An oil-filled gear case on a robot's arm is shut by a flat cover, and the joint between them must not leak. The cover also carries a gearbox whose pinion meshes with a wheel inside, with at most 0.03 mm of backlash, so it must sit parallel and stay there. Both faces follow two circles of radius 142 and 84 mm, 144 apart, joined by tangents; the oil room inside follows radii of 124 and 48 about the same centres. Ten M8 screws pass through: seven at radius 133 on the large circle, from 75° to 285° in steps of 35°, and three at radius 74 on the small one, at −90°, 0° and 90°, with 0° pointing from the large centre to the small. Two 8 mm pins stand 95 mm toward the small circle and 100 to either side. Yearly need: 400.

Sealing alone would allow soft rubber, but here the joint's thickness also positions a pinion. A rubber sheet of 1.5 mm gives several tenths under its screws, and never evenly, which would tilt the cover. Oil-proof aramid fibre sheet of 0.5 mm settles to about 0.44, so there are only hundredths to vary.

The outline follows the two faces, and the opening follows the oil room. Screw and pin holes are all 9 mm. That leaves 4.5 mm of sheet on each side of the screws round the large circle, the narrowest place. The pins get the same clearance: they locate the cover, and the gasket mustn't touch them.

A flat sheet with plain holes is cut in one stroke on a steel-rule die, which is cheap enough for a few hundred a year.

The part in FreeCAD (millimetres):

```python
"""Housing gasket. The large circle's centre is at y = 0, z = 200, and the small one's lies from it toward +y; the case's face is at x = -290, with the cover toward -x."""

import math
import FreeCAD as App
import Part
from FreeCAD import Vector

ELBOW_RISE = 200
CLEAR = {3: 3.4, 4: 4.5, 5: 5.5, 6: 6.6, 8: 9, 10: 11, 12: 13.5, 16: 17.5, 24: 26}
X = Vector(1, 0, 0)


def polar(r, angle, centre=(0, 0)):
    return centre[0] + r * math.cos(math.radians(angle)), centre[1] + r * math.sin(math.radians(angle))


def grid(us, vs):
    return [(u, v) for u in us for v in vs]


def belt(x, circles):
    """The face at that x within a belt laid round two circles (y, z, r), the second toward +y from the first."""
    (y1, z1, r1), (y2, z2, r2) = circles
    t = math.degrees(math.acos((r1 - r2) / (y2 - y1)))
    on = lambda y, z, r, angle: Vector(x, *polar(r, angle, (y, z)))
    a, b, c = [on(y1, z1, r1, angle) for angle in (t, 180, -t)]
    d, e, f = [on(y2, z2, r2, angle) for angle in (-t, 0, t)]
    edges = [
        Part.Arc(a, b, c).toShape(),
        Part.LineSegment(c, d).toShape(),
        Part.Arc(d, e, f).toShape(),
        Part.LineSegment(f, a).toShape(),
    ]
    return Part.Face(Part.Wire(edges))


PRIMARY_PILOT = 90
PINION_R = 3 * 20 / 2
WHEEL_R = 3 * 76 / 2
CASE_X = -290
CASE_R = 142
LOBE_R = 84
PINION_Y = PINION_R + WHEEL_R
GEAR_CASE = [(0, ELBOW_RISE, CASE_R), (PINION_Y, ELBOW_RISE, LOBE_R)]
GEAR_ROOM = [(0, ELBOW_RISE, CASE_R - 18), (PINION_Y, ELBOW_RISE, PRIMARY_PILOT / 2 + 3)]
FIBRE_T = 0.5
FIBRE_GAP = 0.44
GEAR_COVER_BOLTS = [polar(CASE_R - 9, a, (0, ELBOW_RISE)) for a in range(75, 300, 35)] + [polar(LOBE_R - 10, a, (PINION_Y, ELBOW_RISE)) for a in (-90, 0, 90)]
GEAR_COVER_DOWELS = grid((95,), (ELBOW_RISE - 100, ELBOW_RISE + 100))

face_x = CASE_X + (FIBRE_T - FIBRE_GAP) / 2
part = belt(face_x, GEAR_CASE).extrude(-X * FIBRE_T)
part = part.cut(belt(face_x, GEAR_ROOM).extrude(-X * FIBRE_T))
holes = [Part.makeCylinder(CLEAR[8] / 2, 15, Vector(CASE_X + FIBRE_T, y, z), -X) for y, z in GEAR_COVER_BOLTS + GEAR_COVER_DOWELS]

result = part.cut(holes)
Part.show(result)
```
